The upper wing skin of our survey aircraft is 0.6 mm plastic sheet, and it wrinkles in the sun unless it is held in narrow strips. This part holds it along one line of the outer wing, 32 mm from the next support on either side.

Spanwise distances are from the aircraft's centre, heights from the wing's chord plane.
- It runs from a servo cover's ledge at 698.5 mm to the tip rib at 1,440 mm.
- The skin's inside, less a thin glue line, is at height 25.0 mm at 700 and 880, 24.7 at 1,060, 23.1 at 1,265, 19.9 at 1,400 and 17.9 at 1,440.
- Ribs at 880, 1,090 and 1,267 mm can be notched to suit.
- The skin is ASA. It is glued to its supports and cured in the wing's jig at 50 °C.
- The wing's chord shrinks from 374 mm at the inner end to 238 mm at the tip rib.

It carries no flight load of its own. Every gram counts this far out. One per wing, 60 a year.

The stringer has to keep a line of skin straight between ribs, so it needs depth and hardly any width. I cut it from 1.5 mm spruce sheet with the grain along its length, which is light and stiff and takes glue well.

With 32 mm between supports, 30.5 mm of skin is left free. A 0.6 mm strip that wide buckles at about 3.6 × (0.6 / 30.5)² = 0.14 % strain, even if its edges can turn. ASA grows by about 0.009 % a degree and the wood hardly at all, so that is used up some 15 degrees above the temperature at which the skin was glued. Glued at 20 °C, it would wrinkle in the sun all the same. Cured at 50 °C, it draws taut as it cools, and has those 15 degrees left above 50.

The glued edge follows the skin's height along the span, so the strip goes in without being forced. Its depth is 10 mm at the inner end and falls with the chord to 6.4 mm at the tip rib. That brings it to about 4 g.

The strip itself has no notches. The ribs are notched round it, and its full depth runs through.

The model, in FreeCAD:

```python
"""Outer stringer.

X is the distance from the aircraft's centre. Y = 0 is the strip's own middle, and Z = 0 lies 25.0 mm above the wing's chord plane.
"""

import math
import FreeCAD as App
import Part
from FreeCAD import Vector

BOND = 0.12  # glue line
PLAN = [(0, 378, 752), (720, 378, 752), (880, 384, 753), (1060, 402, 755), (1265, 450, 757), (1400, 503, 759), (1490, 548, 759),
        (1535, 588, 752), (1558, 630, 732), (1567.5, 664, 712)]
WING_TOP, WING_BOTTOM = 0.08, 0.045  # greatest height above and below the chord, as parts of it
WING_SKIN = {1: 0.6, -1: 0.55}
EDGE_T = 0.3
TIP_RIB = 1440
STRINGER_T, STRINGER_H = 1.5, {1: 10, -1: 8}  # at the root, under the upper and on the lower skin
SERVO_BAY = (628, 688, 560, 624)
BAY_LAP = 10
SIDES = (-1, 1)  # front and rear face of the strip


def blend(rows, s):
    """The row at s, on curves that pass through the given rows and never overshoot them."""
    k = min(max(sum(r[0] <= s for r in rows) - 1, 0), len(rows) - 2)
    rate = lambda i: [(b - a) / (rows[i + 1][0] - rows[i][0]) for a, b in zip(rows[i], rows[i + 1])]
    slope = lambda i: [2 * p * q / (p + q) if p * q > 0 else 0 for p, q in zip(rate(max(i - 1, 0)), rate(min(i, len(rows) - 2)))]
    h = rows[k + 1][0] - rows[k][0]
    t = (s - rows[k][0]) / h
    return [(1 + 2 * t) * (1 - t) ** 2 * a + t * (1 - t) ** 2 * h * p + t * t * (3 - 2 * t) * b + t * t * (t - 1) * h * q
            for a, b, p, q in zip(rows[k], rows[k + 1], slope(k), slope(k + 1))]


def foil(f):
    """Height of a four-digit section at the part f of its chord, as a part of the greatest."""
    return 10 * (0.2969 * math.sqrt(max(f, 0)) - 0.126 * f - 0.3516 * f ** 2 + 0.2843 * f ** 3 - 0.1036 * f ** 4)


def foil_sizes(le, te, high, depth, sweep=0):
    """Leading edge, trailing edge, greatest height and edge height of one side of a section, depth under the skin."""
    if depth <= EDGE_T:
        return le + depth, te, high - depth, EDGE_T - depth
    run_out = (depth - EDGE_T) * (te - le) / (2.42 * high)
    return le + depth * math.hypot(1, sweep), te - run_out, high - depth + 0.3 * EDGE_T, 0


def wing_sizes(x, face, depth=0.0):
    _, le, te = blend(PLAN, abs(x))
    sweep = le - blend(PLAN, abs(x) - 1)[1]
    return foil_sizes(le, te, (te - le) * (WING_TOP if face > 0 else WING_BOTTOM), depth, sweep)


def wing_height(x, y, face, depth=0.0):
    le, te, high, edge = wing_sizes(x, face, depth)
    f = (y - le) / (te - le)
    return face * (high * foil(f) + edge * f)


UNDER_WING = {face: t + BOND for face, t in WING_SKIN.items()}
LEDGE_X = (SERVO_BAY[0] - BAY_LAP / 2 - 0.5, SERVO_BAY[1] + BAY_LAP / 2 + 0.5)
UPPER_STATIONS = (444, 477, 509, 541, 573, 605, 632)


def strip_edge(x, y, face):
    """Where a strip that stands at station y meets a skin."""
    return face * min(face * wing_height(x, y + side * STRINGER_T / 2, face, UNDER_WING[face] - 0.06) for side in SIDES)


def stringer_foot(x, y, face):
    """Its free edge; a stringer tapers with the chord."""
    _, le, te = blend(PLAN, x)
    return strip_edge(x, y, face) - face * STRINGER_H[face] * (te - le) / (PLAN[0][2] - PLAN[0][1])


def strip_stations(x0, x1):
    return [x0, *(x for x in range(PLAN[1][0], int(x1) - 20, 40) if x > x0), x1]


# face, station, from, to
face, y, x0, x1 = 1, UPPER_STATIONS[4], LEDGE_X[1] + BAY_LAP / 2 + BOND, TIP_RIB
edge = lambda height: [Vector(x, -STRINGER_T / 2, height(x, y, face) - strip_edge(0, y, face)) for x in strip_stations(x0, x1)]
corners = edge(strip_edge) + edge(stringer_foot)[::-1]
strip = Part.Face(Part.makePolygon(corners + corners[:1])).extrude(Vector(0, STRINGER_T, 0))

result = strip
Part.show(result)
```
